Forty times a year a bracket is needed that ties a ball nut to the lifting slide of a small mill and also ends the upward travel. Take the nut's flange seat on the screw's axis as origin, z up: the nut's 22 mm body rises 27 mm from the seat and its flange, 42 x 26 mm, has four holes on a 32 circle, each 30° off its long axis; the slide's flat face is 28.5 mm in front, with 65 mm between the guide blocks, and the column's channel leaves 24 mm to each side and 14 behind, and opens 17 mm in front of the axis. A motor on the slide fills the space in front from z 27.8 upwards, its back only 7 mm from the axis, while the rubber stop is met at z 80; thrust is 1.1 kN both ways, and the nut must be free to centre itself on its 12 mm screw before it is tightened.

The motor decides the outline. Above z 16 the bracket drops to a horn that reaches only 6.5 mm in front of the axis, which leaves 0.5 mm to the motor. The horn is 28 mm wide and runs up to z 80, where its end meets the stop. A 14 mm slot in it clears the screw and leaves about 357 mm², but round the nut's bore only about 210 mm² is left, so there the stop loads it with 5 MPa on average.

Below, a foot of 62 x 25 x 10.5 mm lies on the slide. The thrust acts 28.5 mm behind that face and pries with 31 N m, which puts about 0.75 kN on each of the two far M5 screws. A 6 mm dowel can take the whole thrust at 39 MPa.

The nut's seat is bored to 22.5 mm, so the nut has 0.25 mm a side to find its screw. At this volume I mill the bracket from solid 6061-T6.

The part in build123d (millimetres):

```python
"""Y nut bracket. The slide lies toward +y, so FRONT here points away from it."""

import math
from dataclasses import dataclass
from build123d import *

UP = (0, 0, 1)
DOWN = (0, 0, -1)
FRONT = (0, -1, 0)
BACK = (0, 1, 0)
CUT = Mode.SUBTRACT
PAST = 20  # how far an open cut runs past the piece
LEAD_IN = 0.5  # chamfer of seats and spigots
PRESS = -0.02
PITCH = {2.5: 0.45, 3: 0.5, 4: 0.7, 5: 0.8, 8: 1.25, 10: 1.5}
CLEARANCE = {3: 3.4, 4: 4.5, 5: 5.5, 8: 9}
COUNTERBORE = {3: 6, 4: 8, 5: 9.5, 8: 14}
COUNTERSINK = {3: 6.72}  # ISO 10642


@dataclass
class Holes:
    """A pattern of like holes. kind: tap, clear (for a screw), ream or drill; at: their mouths; way: into the metal."""
    kind: str
    size: float
    way: tuple
    at: list
    depth: float
    sink: float = 0  # counterbore depth
    countersunk: bool = False
    through: bool = False
    fine: float = 0  # pitch, if not coarse
    fit: float = 0  # what the reamer is over size

    @property
    def pitch(self):
        return self.fine or PITCH[self.size]

    @property
    def drill(self):
        if self.kind == "tap":
            return round(self.size - self.pitch + 0.01, 1)
        return CLEARANCE[self.size] if self.kind == "clear" else self.size - 0.2 * (self.kind == "ream")

    @property
    def drill_depth(self):
        if self.through or self.kind in ("clear", "drill"):
            return self.depth
        return self.depth + (3 * self.pitch if self.kind == "tap" else 1)


def both(v):
    return (-v, v)


def polar(radius, angle):
    return radius * math.cos(math.radians(angle)), radius * math.sin(math.radians(angle))


GUIDE_H = 10
COLUMN_Z = 64
TILT_Z = 137
Y_SCREW_Y = 16
Y_RANGE = (0, 100)
NUT_D = 22
NUT_L = 35
NUT_FLANGE_T = 8
NUT_FLATS = 26
NUT_HOLES = [polar(16, a) for a in (30, 150, 210, 330)]
NUT_SEAT_D = NUT_D + 0.5  # room for the nut to centre itself on the screw before its flange is tightened
NUT_SEAT_L, NUT_DROP = NUT_L - NUT_FLANGE_T + 1, NUT_FLATS / 2
HORN_HALF, HORN_RISE, SCREW_WAY_HALF = 14, 6.5, 7  # the nut bracket's horn, which meets the buffer ring
Y_NUT_HALF, Y_NUT_HEAD = 22, 16
Y_FOOT_HALF, Y_FOOT_L, Y_FOOT_T = 31, 25, 10.5  # the Y bracket's foot reaches on past the nut's flange
Y_FOOT_SCREWS, Y_FOOT_DOWEL_Z = [(x, z) for half, z in ((25.5, -39), (8, -52)) for x in both(half)], -44  # heights from the axis of the motor on the slide
SUPPORT_T = 10
BUFFER_RING_T = 2
NUT_BUFFER_T = 6
CHANNEL_R = 7
Y_BLOCK_Z = 206
Y_FLANGE = SUPPORT_T + NUT_BUFFER_T + NUT_FLANGE_T - Y_RANGE[0]  # where the nut seats
Y_NUT_L = Y_BLOCK_Z - BUFFER_RING_T - Y_RANGE[1] - Y_FLANGE
RELIEF_DEPTH = 2.5
Y_NUT_RISE = Y_SCREW_Y + GUIDE_H + RELIEF_DEPTH
NUT_FLANGE_TAPS = Holes("tap", 4, UP, [(x, y, 0) for x, y in NUT_HOLES], 10)
Y_NUT_AXIS = TILT_Z - COLUMN_Z - Y_FLANGE  # the axis of the motor on the slide, over the nut's seat
Y_NUT_TAPS = Holes("tap", 5, FRONT, [(x, Y_NUT_RISE, Y_NUT_AXIS + z) for x, z in Y_FOOT_SCREWS], Y_FOOT_T, through=True)
Y_NUT_DOWEL = Holes("ream", 6, FRONT, [(0, Y_NUT_RISE, Y_NUT_AXIS + Y_FOOT_DOWEL_Z)], 8, fit=PRESS)


def slab(x, y, z, radius=0, about=Axis.Z):
    """A box between limits, with its edges along one axis rounded."""
    x, y, z = sorted(x), sorted(y), sorted(z)
    with BuildPart() as box:
        with Locations((x[0], y[0], z[0])):
            Box(x[1] - x[0], y[1] - y[0], z[1] - z[0], align=Align.MIN)
        if radius:
            fillet(box.edges().filter_by(about), radius)
    return box.part


def turned(*outline):
    """A body of revolution about z through (diameter, z) points."""
    with BuildPart() as body:
        with BuildSketch(Plane.XZ):
            Polygon(*[(d / 2, z) for d, z in outline], align=None)
        revolve(axis=Axis.Z)
    return body.part


def seat(diameter, depth):
    """A bore with its lead-in, from z = 0 down."""
    return turned((0, -depth), (diameter, -depth), (diameter, -LEAD_IN), (diameter + 2 * LEAD_IN, 0), (0, 0))


def facing(point, way):
    """The place at a point whose z axis points that way."""
    return Plane(origin=point, z_dir=way).location


def drill(*patterns):
    """Cuts hole patterns from the part being built."""
    for holes in patterns:
        wide = holes.drill if holes.kind == "clear" else holes.size + holes.fit
        outline = [(0, 0), (wide, 0)]
        if holes.sink:
            outline = [(0, 0), (COUNTERBORE[holes.size], 0), (COUNTERBORE[holes.size], holes.sink), (wide, holes.sink)]
        if holes.countersunk:
            outline = [(0, 0), (COUNTERSINK[holes.size], 0), (wide, (COUNTERSINK[holes.size] - wide) / 2)]
        outline.append((wide, holes.depth))
        if holes.drill_depth > holes.depth:
            outline += [(holes.drill, holes.depth), (holes.drill, holes.drill_depth)]
        hole = turned(*outline, (0, holes.drill_depth))
        with Locations(*[facing(mouth, holes.way) for mouth in holes.at]):
            add(hole, mode=CUT)


def nut_bracket(half, rise, head, length):
    """The nut's flange seats on z = 0; the face at y = rise lies on the slide; the horn takes up the screw's spare length."""
    with BuildPart() as bracket:
        with BuildSketch(Plane.XZ.offset(NUT_DROP)) as plan:
            Polygon((0, 0), (half, 0), (half, head), (HORN_HALF, head), (HORN_HALF, length), (0, length), align=None)
            fillet(plan.vertices().sort_by_distance((HORN_HALF, head, 0))[0], CHANNEL_R)
            mirror(about=Plane.YZ)
        extrude(amount=NUT_DROP + rise, dir=BACK)
        add(slab(both(half), (HORN_RISE, rise), (head, length)), mode=CUT)
        add(slab(both(SCREW_WAY_HALF), (-SCREW_WAY_HALF, rise), (NUT_SEAT_L - SCREW_WAY_HALF, length + PAST), SCREW_WAY_HALF - 2, Axis.Y), mode=CUT)
        with Locations(facing((0, 0, 0), DOWN)):
            add(seat(NUT_SEAT_D, NUT_SEAT_L), mode=CUT)
        drill(NUT_FLANGE_TAPS)
    return bracket.part


with BuildPart() as bracket:
    add(nut_bracket(Y_NUT_HALF, Y_NUT_RISE, Y_NUT_HEAD, Y_NUT_L))
    add(slab(both(Y_FOOT_HALF), (Y_NUT_RISE - Y_FOOT_T, Y_NUT_RISE), (Y_NUT_HEAD - Y_FOOT_L, Y_NUT_HEAD)))
    drill(Y_NUT_TAPS, Y_NUT_DOWEL)

result = bracket.part
```
